Drying nitrogen for a wafer dryer, 160 l/min at up to 2.4 bar, has to be heated to about 80 °C and shared among eight nozzles with 1 mm holes; 300 units a year, clean inside. From the centre of the gasket face (x toward the door), the nozzles' M8×1 studs, 7 mm long, stand every 20 mm from x = −70 to 70, and M4 screws at x = 0 and ±85, 12.5 mm either side, hold it to a 200 × 34.9 mm pad. It takes a 12.7 mm cartridge heater reaching 162 mm in from the rear (M16×1.5), a G1/4 elbow, a G1/8 pressure switch 52 mm tall with its socket that must prove gas at the heater, a G1/8 thermistor with a 19 mm tip and an M4 thermostat, and as the pad faces 45° up to the right, 158 mm from the bowl's axis, everything must slide past an upright 159 mm right of that axis.

Heater, sensors and nozzles share one block, so the gas is measured where it is heated. It is milled from 316L, which stands the heater's heat and can be electropolished.

- The heater's bore is 14.5 mm, which leaves a 0.9 mm gap for gas all round. Gas enters at x = −66, sweeps forward, and turns down at x = 70 through a 6 mm hole into a 6.5 mm gallery that feeds the nozzles.
- The narrowest passage, 28 mm², is over four times the nozzles' 8 × 0.79 = 6.3 mm², so the nozzles set the flow.
- The thermistor's tip stands in the stream at that turn. The switch opens into the heater's bore, and the thermostat's blind thread lies beside the gallery.
- All side ports are on the upper long face. On the lower one the switch would reach 180 mm to the right of the axis and hit the upright.
- The gallery is drilled from the front, where an 8 mm seat takes a welded plug.
- The block is 38.1 mm high, with 3 mm of steel between bore and gallery.

CAD program (OpenSCAD, mm):

```openscad
// Gas manifold. Nitrogen enters at the rear, flows forward round the heater, and turns down past the thermistor into the nozzles' gallery.
//
// The heater's bore has pressure only while gas flows, and the thermostat lies beside the hot gallery.

$fn = 96;
eps = 0.01;

// Threads: diameter and pitch
M4 = [4, 0.7];
M8F = [8, 1];
M16F = [16, 1.5];
G18 = [9.73, 0.907];
G14 = [13.16, 1.337];
POINT = 0.5 / tan(59);  // length of a drill's point, in diameters
MANIFOLD_L = 200;
MANIFOLD_W = 34.9;
GAS_H = 38.1;
GAS_GALLERY = 12.5;
HEATER_H = 26;
GAS_PORT_X = -66;
GALLERY_PLUG = [7.938, 5];
HEATER_SWITCH_X = -32;
THERMOSTAT_AT = [20, 16];
NOZZLES = [for (i = [0:7]) [20 * i - 70, 0]];
NOZZLE_STUD = 7;
MANIFOLD_SCREWS = [for (x = [-85, 0, 85], y = [-12.5, 12.5]) [x, y]];
PORT_DEPTH = 11;
CLEARANCE = 4.5;  // for M4
GALLERY_L = MANIFOLD_L / 2 + NOZZLES[7][0] + 6;

// Ways to drill, as rotations from +z
X = [0, 90, 0];
Y = [-90, 0, 0];
Z = [0, 0, 0];
NX = [0, -90, 0];

// The stock drill for a thread.
function core(thread) = round((thread[0] - thread[1]) * 10) / 10;

function at_height(points, z) = [for (p = points) [p[0], p[1], z]];

// Like holes: their mouths and way, the drill and its depth to the shoulder.
module drill(starts, way, d, depth) {
    for (start = starts)
        translate(start) rotate(way)
            rotate_extrude()
                polygon([[0, -eps], [d / 2, -eps], [d / 2, depth], [0, depth + POINT * d]]);
}

module tapped(thread, starts, way, tap_depth, depth = undef) {
    drill(starts, way, core(thread), is_undef(depth) ? tap_depth + 3 * thread[1] : depth);
    for (start = starts)
        translate(start) rotate(way)
            translate([0, 0, -eps]) cylinder(d = thread[0], h = tap_depth + eps);
}

module drilled_through(d, starts, way, wall) {
    drill(starts, way, d, wall + 0.5);
}

module manifold_bolts(height) {
    drilled_through(CLEARANCE, at_height(MANIFOLD_SCREWS, 0), Z, height);
}

difference() {
    translate([-MANIFOLD_L / 2, -MANIFOLD_W / 2, 0])
        cube([MANIFOLD_L, MANIFOLD_W, GAS_H]);

    manifold_bolts(GAS_H);

    // Nozzle seats
    tapped(M8F, at_height(NOZZLES, 0), Z, NOZZLE_STUD + 1.5, GAS_GALLERY);

    // Heater port
    tapped(M16F, [[-MANIFOLD_L / 2, 0, HEATER_H]], X, 13, GALLERY_L);

    // Gas port
    tapped(G14, [[GAS_PORT_X, -MANIFOLD_W / 2, HEATER_H]], Y, PORT_DEPTH);

    // Gas way, its turn down from the heater, and its plug's seat
    drill([[MANIFOLD_L / 2, 0, GAS_GALLERY]], NX, 6.5, GALLERY_L);
    drill(at_height([NOZZLES[7]], 0), Z, 6, HEATER_H);
    drill([[MANIFOLD_L / 2, 0, GAS_GALLERY]], NX, 8, GALLERY_PLUG[1]);

    // Heater switch port
    tapped(G18, [[HEATER_SWITCH_X, -MANIFOLD_W / 2, HEATER_H]], Y, 8.5);

    // Gas sensor port
    tapped(G18, [[NOZZLES[7][0], -MANIFOLD_W / 2, HEATER_H]], Y, 8.5);

    // Thermostat tap
    tapped(M4, [[THERMOSTAT_AT[0], -MANIFOLD_W / 2, THERMOSTAT_AT[1]]], Y, 7.5);
}
```
